A roller deck is wider than the robot that carries it. A welded frame bridges the difference, and this is its cross member, one at each end.

Positions are from the robot's centre, lengthwise and sideways:

- Two aluminium bars, 30 mm wide and 15 mm high, butt against its inner side at 330 lengthwise, ±205 sideways. Their undersides are level with its own.
- The deck's two channels lie on top, 25 mm above that level. They reach from 305 to 341 sideways.
- M8 bolts hold the channels at 342 lengthwise, ±327 sideways, and are tightened hard.
- Each bolt carries up to 450 N downward: a quarter of 100 kg, and a shove on the deck's guard.
- The frame counts against the payload, so keep it light.
- Indoors; 600 a year.

From the bars out to the bolts is an overhang of 327 − 205 = 122 mm, so each end bends with 450 N × 122 mm = 55 N m. Rectangular tube of 50 × 25 × 3 mm has 3,200 mm³ lying flat, which gives 17 MPa. Its 25 mm height is the distance from the bars' underside to the deck.

The material is 6063-T6, light and easy to weld to the aluminium bars. Sawn to 682 mm, the tube ends flush with the channels' outer edges and supports their full width.

Only two holes are needed, 9 mm through both walls. They lie 13 mm inboard of the tube's centreline, where the channels' bolts come down. A hard-tightened bolt would squeeze a hollow tube, so the 19 mm between the walls is left clear there for a spacer sleeve.

The part in FreeCAD (millimetres):

```python
"""Adapter tube. The origin is the middle of its underside, ADAPTER_X from the robot's centre; X points away from that centre, and Z up."""

import FreeCAD as App
import Part
from FreeCAD import Vector

ADAPTER_X = 355
ADAPTER = (50, 25)
ADAPTER_WALL = 3
CHANNEL_Y = 305
CHANNEL_FLANGE = 36
FLANGE_PITCH = 76
DECK_BOLT_X = 4.5 * FLANGE_PITCH
DECK_BOLT_Y = 327

ADAPTER_HALF = CHANNEL_Y + CHANNEL_FLANGE

wide, high = ADAPTER
outer = Part.makeBox(wide, 2 * ADAPTER_HALF, high, Vector(-wide / 2, -ADAPTER_HALF, 0))
inner = Part.makeBox(
    wide - 2 * ADAPTER_WALL,
    2 * ADAPTER_HALF,
    high - 2 * ADAPTER_WALL,
    Vector(ADAPTER_WALL - wide / 2, -ADAPTER_HALF, ADAPTER_WALL),
)
holes = [
    Part.makeCylinder(9 / 2, high, Vector(DECK_BOLT_X - ADAPTER_X, s * DECK_BOLT_Y, 0))
    for s in (1, -1)
]

result = outer.cut(inner).cut(holes)
Part.show(result)
```
